An air-displacement pipette needs its moving displacer: at least 1000 microlitres over a 40 mm upward stroke, in a laboratory robot of which 200 are built a year. Heights are from the cylinder's top face. A plastic guide with a 6.0 mm bore reaches from +18 to -3 mm. Below it an O-ring 5.5 x 2 sits in a 9.3 mm seat from -3 to -5.6 mm. The cylinder's bore is then 6.5 mm wide down to -58 mm. A carrier drives the part; its underside is at +24 mm at the start of the stroke and has an M4 thread through 12 mm. From there it goes 40 mm up, and also 6 mm down to eject tips. The drive force is up to 40 N. The part is pushed through the fitted seal from above at assembly. It meets only dry, filtered air.

A diameter of 5.95 mm runs freely in the 6.0 mm guide and displaces 27.8 mm² x 40 mm = 1112 microlitres. The O-ring has (9.3 - 5.95) / 2 = 1.68 mm of room, a squeeze of 16%.

From the carrier's face to the tip it is 74 mm long. At the top of the stroke the full diameter still reaches about 1 mm below the seal's seat, so the seal never leaves it. At the bottom the tip stops 2 mm above the bore's end.

The tip has a 15 degree lead-in 3 mm long. It starts at 4.3 mm, well inside the O-ring, and its edges are rounded so they can't cut it. A shorter lead-in is at the shoulder.

303 stainless is turned from bright bar and ground where the seal runs. An M4 end with a relief screws into the carrier, and a 2 mm cross hole takes a tommy bar for tightening. That hole never reaches the seal.

The part in CadQuery (millimetres):

```python
"""Piston, at the start of its stroke. The cylinder's top face is at z = 136."""

from math import radians, tan
import cadquery as cq

CYLINDER_Z = (66, 136)
GLAND_TOP = 154
PISTON_D = 6
EJECT = 6
PISTON_LEAD, LEAD_ANGLE, LEAD_BLEND, PISTON_NOSE = (3, 1.5), 15, 3, 0.5  # lead-ins at the tip and the shoulder, and the radii of their edges
CARRIER_Z = (GLAND_TOP + EJECT, GLAND_TOP + EJECT + 12)


def turned(*profile):
    """Revolves the points (diameter, z) about z."""
    half = cq.Workplane("XZ").polyline([(d / 2, z) for d, z in profile]).close()
    return half.revolve(360, (0, 0, 0), (0, 1, 0))


low, top, d = CYLINDER_Z[0] + 14 + EJECT, CARRIER_Z[0], PISTON_D - 0.05
tip, shoulder = (d - 2 * length * tan(radians(LEAD_ANGLE)) for length in PISTON_LEAD)

# lead-ins to ISO 3601-2 for the O-ring 5.5 x 2
piston = (
    turned(
        (0, low), (tip, low), (d, low + PISTON_LEAD[0]),
        (d, top - PISTON_LEAD[1]), (shoulder, top), (3, top),
        (3, top + 1.5), (4, top + 1.5), (4, top + 8.5), (3, top + 9), (0, top + 9),
    )
    .edges("%CIRCLE").edges(cq.selectors.RadiusNthSelector(-1)).fillet(LEAD_BLEND)
    .faces("<Z").edges().fillet(PISTON_NOSE)
)
tommy_hole = cq.Workplane("YZ", origin=(0, 0, top - 3)).circle(1).extrude(d, both=True)
piston = piston.cut(tommy_hole)  # for a tommy bar

result = piston
```
